Two solar panels on a model car's deck need a level support under their inner edges, and the guard above them needs a base. This part is both. Its datum is the clamp screw, with x pointing away from the motor.

- It lies flat on the deck, which ends at x = 93.
- The panels' undersides are 3 mm above the deck. Their inner edges run at y = ±6, from x = -4.5 to 82.5.
- M4 screws pass at x = 0, 56 and 98; the last joins the guard beyond the deck.
- A steel sleeve, 7 mm outside, stands on it at x = 0 and can press with 100 N.
- Hexagonal posts, 5.5 mm across flats, stand at x = 0, y = ±13.5.
- The school's hole pitch is 14 mm.
- Used in the sun; 3,000 pieces a year.

The panel height fixes the thickness at 3 mm. A flat piece with holes on one line is then cheapest sawn from ASA strip and drilled.

At 16 mm wide it reaches 2 mm under each panel edge and still leaves more than 2 mm to the posts. It is 140 mm long, from x = -35 to 105, so the screw at 98 has 7 mm of material beyond it. That screw lies 5 mm past the deck, which gives its M4 nut room underneath.

Ten holes follow the 14 mm pitch. The three that take screws are 4.5 mm, so the strip can settle between deck and guard. The other seven are 3 mm.

The sleeve's 100 N lands on a ring between 4.5 and 7 mm: 100 / 22.6 mm² = 4.4 MPa, far below what ASA bears. The deck underneath takes the bending.

The model, in OpenSCAD:

```openscad
// Lower strip.

$fn = 96;
eps = 0.01;

GRID = 14;
// rails and centre strips are cut from the same stock
STRIP_L = 10 * GRID;
STRIP_W = 16;
STRIP_T = 3;
PERFORATION = 3;
FREE_HOLE = 4.5;
STRIP_X0 = -2.5 * GRID;
STRIP_HOLES = [for (k = [0:9]) STRIP_X0 + GRID / 2 + k * GRID];
END_SCREW_X = STRIP_HOLES[len(STRIP_HOLES) - 1];
STRIP_SCREW_X = 4 * GRID;  // holds the lower strip to the deck
UPPER_HOLES = [for (x = STRIP_HOLES) [x, x == 0 || x == END_SCREW_X ? FREE_HOLE : PERFORATION]];
LOWER_HOLES = [for (h = UPPER_HOLES) [h[0], h[0] == STRIP_SCREW_X ? FREE_HOLE : h[1]]];

module strip(x0, length, holes) {
    difference() {
        translate([x0, -STRIP_W / 2, 0])
            cube([length, STRIP_W, STRIP_T]);
        for (h = holes)
            translate([h[0], 0, -eps])
                cylinder(d = h[1], h = STRIP_T + 2 * eps);
    }
}

strip(STRIP_X0, STRIP_L, LOWER_HOLES);
```
